Live electrode at the heart of a cold discharge gauge: electrons circle inside it along a magnetic field. Positions are from its centre, with its axis horizontal.

- It hangs in an earthed chamber, 28 mm long and 14.5 mm wide with 6.25 mm corners; its axis runs across the width. Keep 1.5 mm from the walls at 3.3 kV.
- Earthed plates face its two open ends, at least 5.2 mm from the centre; keep 2 mm.
- On top, 11.7 mm up, it carries a stem with a 5 mm foot and a 1.94 mm tenon, over a foil 0.1 mm thick. Both are welded on.
- At the bottom, a 1 mm wire is welded in, pointing to the centre.
- High vacuum; cleaned by rubbing bright.
- 2,000 a year.

A ring of this kind is a slice of tube, so it is parted from stock tube, 24 mm outside with a 1 mm wall. 304L suits vacuum, welds to its neighbours and can be rubbed clean.

The chamber's rounded corners limit the size more than its length does. At 24 mm across and 6 mm wide, the ring's edges stand 1.55 mm from the corners, although the middle has 2 mm. The same width leaves 2.2 mm to the earthed plates.

A round top would rock under the stem's foot, so a flat is milled 0.3 mm deep. That makes it 5.3 mm wide, enough for the 5 mm foot, and leaves 0.7 mm of wall. A 2.0 mm hole in it centres the tenon. The opposite hole is 1.05 mm, a close fit for the wire before welding.

The part in build123d (millimetres):

```python
"""Anode ring. The flat on top seats the ignition strip and the stem's foot."""

from build123d import *

RING_D, RING_WALL, RING_W, RING_FLAT = 24, 1, 6, 0.3
TENON_HOLE = 2
NEEDLE_HOLE = 1.05

with BuildPart() as ring:
    with BuildSketch(Plane.XZ):
        Circle(RING_D / 2)
        Circle(RING_D / 2 - RING_WALL, mode=Mode.SUBTRACT)
        with Locations((0, RING_D / 2)):
            Rectangle(RING_D, 2 * RING_FLAT, mode=Mode.SUBTRACT)
    extrude(amount=RING_W / 2, both=True)
    for side, hole_d in ((1, TENON_HOLE), (-1, NEEDLE_HOLE)):
        with BuildSketch():
            Circle(hole_d / 2)
        extrude(amount=side * RING_D, mode=Mode.SUBTRACT)

result = ring.part
```
